- This seal keeps pumped water out of the joint between a pump impeller's hub and the washer that clamps it, and so off the steel shaft inside.
- The hub's nose is flat and 34 mm across.
- The washer is also 34 mm across. Its central collar, 28 mm across and 1.2 mm high, rests metal to metal on the nose and carries nearly all of the screw force.
- The seal lies in the 1.2 mm gap round that collar. The gap is open to the water at its outer edge.
- Water: up to 105 °C and 12 bar outside, none inside.
- All three pieces turn together at 1,750 rpm, so nothing rubs.
- It is renewed whenever the impeller comes off.
- Quantity: 2,000 a year.

A flat ring is enough here, because the joint does not move and the collar sets the gap.

- **Thickness:** 1.5 mm of rubber in a 1.2 mm gap is squeezed by 0.3/1.5 = 20%. The collar stops the squeeze there, however hard the screw is tightened.
- **Bore:** 28 mm, the collar's own size. The collar centres the ring and backs it when the water presses it inward.
- **Outside:** 34 mm, flush with both faces before tightening. The squeezed rubber can bulge into the open water.
- **Material:** EPDM, which stands hot water at 105 °C.
- **Process:** cut from sheet with a steel-rule die. The ring has one thickness and no shaped lip, so it needs no mould.

The model, in OpenSCAD:

```openscad
// Nose gasket.

$fn = 96;

NOSE_D = 34;
GASKET_T = 1.5;
STOP_D = 28;

eps = 0.01;

// A plain ring along the x axis.
module ring(bore, outside, length, start = 0) {
    translate([start, 0, 0])
        rotate([0, 90, 0])
            difference() {
                cylinder(d = outside, h = length);
                translate([0, 0, -eps])
                    cylinder(d = bore, h = length + 2 * eps);
            }
}

ring(STOP_D, NOSE_D, GASKET_T);
```
